This part guards the edges of a drone's two-deck body and, at nose and tail, stops a folding arm. Each craft has four alike: 400 a year.

Datum: the decks' common edge is x = 0, outward positive; the lower deck's top is z = 0. Both decks are 2.5 mm thick, with 62 mm between them. The lower one has a 4.5 mm hole for an M4 screw at x = -12. The upper one has no hole to spare.

The arm is a level 50 mm tube, its axis at z = 31. It comes to rest at 16 degrees to the edge, with its axis 48.6 mm out where it crosses the screw's line. The arm weighs about 6 kg and is swung by hand. The tube's surface must not be marked.

Only the lower deck offers a screw, yet the blow comes at mid-height. So I draw a bow: a 6 mm foot lies under the lower deck, and the upper end rests against the upper deck's edge. A push on the middle is then carried at both ends, and the bow can give a little.

PA12 is tough and softer than the tube. Powder printing makes the curved shape without a mould.

The bow is 6 mm thick in the middle and 22 mm wide, with its outer face 19 mm out at z = 31. Because the tube lies at an angle, it meets one side of that face, 11 mm from the screw's line, and there the width and the curve of the bow together give the required rest position. The screw hole is 4.5 mm. A 3 mm hole goes through the middle of the bow.

The model, in build123d:

```python
"""Bumper. A bow over both decks' edges; x outward from the edge. The arms that fold across nose and tail land on two of them."""

from build123d import *

UP = (Align.CENTER, Align.CENTER, Align.MIN)
CLEAR = {3: 3.4, 4: 4.5, 5: 5.5, 6: 6.6, 8: 9, 12: 12.5}  # clearance holes
DECK_T = 2.5
DECK_GAP = 62
BUMPER_W = 22
BUMPER_SCREW_X = -12
BUMPER_FOOT = 6
BUMPER_HOLE = 3

top, foot = DECK_GAP + DECK_T, -DECK_T - BUMPER_FOOT
with BuildPart() as bumper:
    with BuildSketch(Plane.XZ):
        with BuildLine():
            Polyline((0, top - 5), (0, top), (4, top))
            ThreePointArc((4, top), (19, DECK_GAP / 2), (16, foot))
            Polyline((16, foot), (-20, foot), (-20, -DECK_T), (11, -DECK_T))
            ThreePointArc((11, -DECK_T), (13, DECK_GAP / 2), (2, top - 5))
            Line((2, top - 5), (0, top - 5))
        make_face()
    extrude(amount=BUMPER_W / 2, both=True)
    with Locations((BUMPER_SCREW_X, 0, foot)):
        Cylinder(CLEAR[4] / 2, BUMPER_FOOT, align=UP, mode=Mode.SUBTRACT)
    with Locations(Location((16, 0, DECK_GAP / 2), (0, 90, 0))):
        Cylinder(BUMPER_HOLE / 2, 12, mode=Mode.SUBTRACT)

result = bumper.part
```
